- Carries the lower run of a cable chain beside a linear module. Two serve each machine, one on the left of its module and one on the right; 200 a year.
- Datum: one end of the tray, at its underside.
- Module side: M3 threads at x = 80, 170, 487 and 577 mm, z = 14.
- Chain: 52 mm wide, 25 mm high, its centre always 32 mm from the module's side. Its fixed end has two M3 screws, 45 mm apart across, 12 mm from either end of the tray.
- Load: the chain, 0.5 kg, and its leads.
- Room: 640 mm long, 75 mm wide.
- Hands reach into it. The deburring drum takes nothing half a metre long.

One tray for both hands halves the number of different parts, so it is made symmetrical where that counts. It is a U, 596 x 68 x 22 mm, with the same four holes in both walls. Either wall can go against the module, and the driver passes through the 4 mm holes of the other.

The tray's centre is 34 mm from the module and the chain's 32 mm, so the chain sits 2 mm off centre, to one side or the other. The end screws therefore have slots with 4 mm of travel across, at both ends.

Stainless sheet, 1.52 mm thick, needs no coating. It is laser-cut and gets two bends. The upper corners are rounded to 4 mm. The tray is too long for the drum, so its rim is broken on the mill.

The model, in FreeCAD:

```python
"""Chain tray."""

import FreeCAD as App
import Part
from FreeCAD import Vector

CLEARANCE = {3: 3.4, 4: 4.5, 5: 5.5, 6: 6.6, 8: 9}
SIDE_HOLE_Z = 29
SENSOR_RAILS = (144, 551)
SENSOR_RAIL_SPAN = 90
SIDE_HOLES = [x + s * SENSOR_RAIL_SPAN / 2 for x in SENSOR_RAILS for s in (-1, 1)]
CHAIN_END_SPAN = 45
TRAY_L, TRAY_W, TRAY_H, TRAY_T, TRAY_START, TRAY_LOW = 596, 68, 22, 1.52, 19, 15
TRAY_SLOT_END, TRAY_HOLE, TRAY_CORNER = 12, 4, 4
CHAIN_OFFSET = 32  # chain centre from the module's side


def pair(span):
    return (-span / 2, span / 2)


def corners(along, across):
    return [(a, b) for a in pair(along) for b in pair(across)]


def rounded_block(width, bottom, radius):
    """Block as long as the tray, up to its top, with its two long bottom edges rounded."""
    block = Part.makeBox(TRAY_L, width, TRAY_H - bottom, Vector(0, -width / 2, bottom))
    edges = [e for e in block.Edges
             if abs(e.Length - TRAY_L) < 1e-4 and abs(e.CenterOfMass.z - bottom) < 1e-4]
    return block.makeFillet(radius, edges)


def slot(x, y, travel, d, depth):
    """Slot along Y, from z = 0 up."""
    r, h = d / 2, travel / 2
    outline = Part.Wire([
        Part.LineSegment(Vector(x + r, y - h, 0), Vector(x + r, y + h, 0)).toShape(),
        Part.Arc(Vector(x + r, y + h, 0), Vector(x, y + h + r, 0), Vector(x - r, y + h, 0)).toShape(),
        Part.LineSegment(Vector(x - r, y + h, 0), Vector(x - r, y - h, 0)).toShape(),
        Part.Arc(Vector(x - r, y - h, 0), Vector(x, y - h - r, 0), Vector(x + r, y - h, 0)).toShape(),
    ])
    return Part.Face(outline).extrude(Vector(0, 0, depth))


TRAY_SLOT_TRAVEL = TRAY_W - 2 * CHAIN_OFFSET
TRAY_SLOTS = [(TRAY_L / 2 + x, y) for x, y in corners(TRAY_L - 2 * TRAY_SLOT_END, CHAIN_END_SPAN)]
TRAY_SPOTS = [(x - TRAY_START, SIDE_HOLE_Z - TRAY_LOW) for x in SIDE_HOLES]


def make_chain_tray():
    """Either wall screws to a module; the driver passes through the holes of the other."""
    # square bends, each with an inside radius of one thickness
    tray = rounded_block(TRAY_W, 0, 2 * TRAY_T).cut(
        rounded_block(TRAY_W - 2 * TRAY_T, TRAY_T, TRAY_T))
    tops = [e for e in tray.Edges
            if abs(e.CenterOfMass.z - TRAY_H) < 1e-4 and abs(e.Length - TRAY_T) < 1e-4]
    tray = tray.makeFillet(TRAY_CORNER, tops)
    cutters = [slot(x, y, TRAY_SLOT_TRAVEL, CLEARANCE[3], TRAY_T) for x, y in TRAY_SLOTS]
    cutters += [Part.makeCylinder(TRAY_HOLE / 2, TRAY_W, Vector(x, TRAY_W / 2, z), Vector(0, -1, 0))
                for x, z in TRAY_SPOTS]
    return tray.cut(cutters)


result = make_chain_tray()
Part.show(result)
```
